Five silicon wafers, 150 mm across and 0.675 thick, are dried together in a pressure chamber, and this part carries them in and out. Each wafer lies on a loose PTFE ring 3.5 mm thick and 151 across, with two opposite lugs 12 wide that reach 157. Heights are from the chamber's flat floor, which runs outside Ø140 with a 3 mm corner radius; inside that it is dished to a drain. The bore is 165.1 and the lid is at 32. CO2 enters by a 4.6 mm port in the wall, at 14. A 3 mm probe stands up to 3 on the axis. A handle of 1.6 mm wire hinges on a diameter at 24.5 and folds down outside radius 79. The part may go in at any angle and must drain. It meets isopropanol, ethanol and CO2 at 103 bar, from -15 to 40 °C. Forty a year.

Wafer edges touch this part, so it is PTFE, turned from a slice of rod and then milled. The pocket is 151.4 mm; PTFE shrinks it by about 0.8 at -15 °C, which still leaves 150.6. The floor is 4 mm thick and the stack 20.9, so a 27 mm height covers the top wafer.

Outside it is Ø163. A channel 10 wide and 3 deep runs round it at the port's height. Even with the holder against the wall, CO2 has two ways of 30 mm² each, against the port's 17, to eight slots cut through the wall. The slots are 16 wide, so they also take the rings' lugs and tweezers.

Nine 8 mm holes drain the floor, and the middle one clears the probe. Four gutters underneath, 1.5 deep, reach in to radius 66, past the flat floor, so alcohol round the holder runs to the drain. Above 23 mm the wall steps in to radius 79 for the folded handle, which hinges in two 2 mm eyes.

The part in FreeCAD (millimetres):

```python
"""Wafer holder."""

import FreeCAD as App
import Part
from FreeCAD import Vector

CAVITY = 32
WALL_PORT_DOWN = 18
HOLDER_D = 163
HOLDER_H = 27
HOLDER_FLOOR = 4
POCKET_D = 151.4
NOTCHES = 8
HOLDER_NOTCH = 16
HOLDER_DRAIN = 8
HOLDER_DRAIN_CIRCLE = 100
HOLDER_CHAMFER, POCKET_LEAD_IN, GUTTERS, GUTTER_R, GUTTER_DEEP, GUTTER_CORNER = 2.5, (1, 2), 4, 66, 1.5, 5
WAIST_DEEP, WAIST_W, WAIST_Z = 3, 10, CAVITY - WALL_PORT_DOWN  # the ring channel before the swirl port
BAIL_Z = 24.5
BAIL_EYE = 2
BAIL_STEP = (79, 23)
RIGHT = Vector(1, 0, 0)
UP = Vector(0, 0, 1)


def ring_of(count, shape, start=0):
    """Copies of a shape, evenly spaced about the z axis."""
    return [shape.rotated(Vector(0, 0, 0), UP, start + k * 360 / count) for k in range(count)]


def turned(points):
    """The profile (r, z), revolved about the z axis."""
    corners = [Vector(x, 0, z) for x, z in points]
    face = Part.Face(Part.makePolygon(corners + corners[:1]))
    return face.revolve(Vector(0, 0, 0), UP, 360)


r, pocket = HOLDER_D / 2, POCKET_D / 2  # the pocket takes 150 mm wafers
(neck, ledge), (flare, lead) = BAIL_STEP, POCKET_LEAD_IN
waist = r - WAIST_DEEP
waist_low, waist_high = WAIST_Z - WAIST_W / 2, WAIST_Z + WAIST_W / 2

holder = turned([(0, 0), (r - HOLDER_CHAMFER, 0), (r, HOLDER_CHAMFER),
                 (r, waist_low), (waist, waist_low), (waist, waist_high), (r, waist_high),  # however the holder lies, the port stays open to all its slots
                 (r, ledge), (neck, ledge), (neck, HOLDER_H),
                 (pocket + flare, HOLDER_H), (pocket, HOLDER_H - lead), (pocket, HOLDER_FLOOR), (0, HOLDER_FLOOR)])

# the alcohol round the holder runs under it to the sump
gutter = Part.makeBox(2 * (r - GUTTER_R), HOLDER_NOTCH, GUTTER_DEEP, Vector(GUTTER_R, -HOLDER_NOTCH / 2, 0))
gutter = gutter.makeFillet(GUTTER_CORNER, [e for e in gutter.Edges if e.BoundBox.ZLength > GUTTER_DEEP / 2])
holder = holder.cut(ring_of(GUTTERS, gutter))

eye = Part.makeCylinder(BAIL_EYE / 2, neck - pocket + 2, Vector(pocket - 1, 0, BAIL_Z), RIGHT)
holder = holder.cut(ring_of(2, eye, 180 / NOTCHES))

# the CO2's way in, and room for tweezers
notch = Part.makeBox(HOLDER_NOTCH, HOLDER_NOTCH, HOLDER_H - HOLDER_FLOOR,
                     Vector(pocket - HOLDER_NOTCH / 2, -HOLDER_NOTCH / 2, HOLDER_FLOOR))
holder = holder.cut(ring_of(NOTCHES, notch))

drain = Part.makeCylinder(HOLDER_DRAIN / 2, HOLDER_FLOOR + 2, Vector(0, 0, -1))
holder = holder.cut([drain, *ring_of(NOTCHES, drain.translated(Vector(HOLDER_DRAIN_CIRCLE / 2, 0, 0)))])

result = holder.removeSplitter()
Part.show(result)
```
